This lug anchors the lower end of the oil cylinder that turns a turbine's guide vanes.

- It stands on a flat steel seat, 100 mm long across the shaft and 80 mm along it. The pin's axis is parallel to the shaft, 45 mm above the seat and over its middle.
- The cylinder ends in a fork with a gap of 31 mm. The gap's floor is 26.5 mm above the pin's axis, and the fork's arms reach 25 mm below it.
- The pin is 25.04 mm thick where it sits in the lug. It must not turn there, as the fork turns on it.
- The cylinder presses down with up to 19.6 kN and pulls up with 12.5 kN. It swings by less than half a degree.
- The force reverses whenever the vanes change direction.
- Damp house, up to 40 °C.
- 30 a year.

The lug is a flat eye in a fork, so I cut it from plate: S355, 30 mm thick, which leaves 0.5 mm on each side in the 31 mm gap. Rolled 30 mm plate can be over 1 mm too thick, and would then not enter the fork. So the lug is cut from 35 mm plate, and both faces are milled to bring it to 30 mm. It is welded to its seat.

The hole is reamed to 25 mm. The pin is 0.04 mm larger and is pressed in, so all turning takes place in the fork. A cut hole alone would be too rough for that fit.

The head is 48 mm wide and ends 24 mm above the pin's axis, 2.5 mm short of the gap's floor. That leaves 11.5 mm of steel over the hole. Pulling up, the pin would have to shear 2 × 11.5 × 30 = 690 mm², at 12,500 / 690 = 18 MPa. Pressing down, it bears with 19,600 / (25 × 30) = 26 MPa.

Below the fork's arms the lug widens from 48 to 80 mm, which gives a longer weld on the seat. It is painted with the case.

CAD program (build123d, mm):

```python
"""Servo lug, lying flat: the pin's axis is the z axis, and y points up from the seat."""

from build123d import *

RING_T = 30
SERVO_PIN = 25
SERVO_LUG_H = 45
DOWN = (Align.CENTER, Align.CENTER, Align.MAX)
CUT = Mode.SUBTRACT


def level(points, z):
    return [Pos(x, y, z) for x, y in points]


def outline(corners):
    """A sketch through corners (x, y) or (x, y, radius)."""
    with BuildSketch(mode=Mode.PRIVATE) as sketch:
        Polygon(*(corner[:2] for corner in corners), align=None)
        for x, y, r in (corner for corner in corners if corner[2:] and corner[2]):
            fillet(sketch.vertices().sort_by_distance((x, y, 0))[0], r)
    return sketch.sketch


def prism(shape, z0, z1, at=(Pos(),), mode=Mode.ADD):
    sketch = outline(shape) if isinstance(shape, list) else shape
    solid = extrude(Pos(0, 0, z0) * sketch, z1 - z0, dir=(0, 0, 1), mode=Mode.PRIVATE)
    with Locations(*at):
        add(solid, mode=mode)


def drill(d, depth, at):
    with Locations(*at):
        Cylinder(d / 2, depth, align=DOWN, mode=CUT)


def plate(shape, t, holes=(), windows=()):
    """A flat plate on z = 0; holes: (diameter, points)."""
    with BuildPart() as part:
        prism(shape, 0, t)
        for window in windows:
            prism(window, 0, t, mode=CUT)
        for d, points in holes:
            drill(d, t, level(points, t))
    return part.part


r = SERVO_PIN - 1

result = plate([(r, r, r - 1), (-r, r, r - 1), (-r, -28), (-40, -SERVO_LUG_H), (40, -SERVO_LUG_H), (r, -28)], RING_T, [(SERVO_PIN, [(0, 0)])])
```
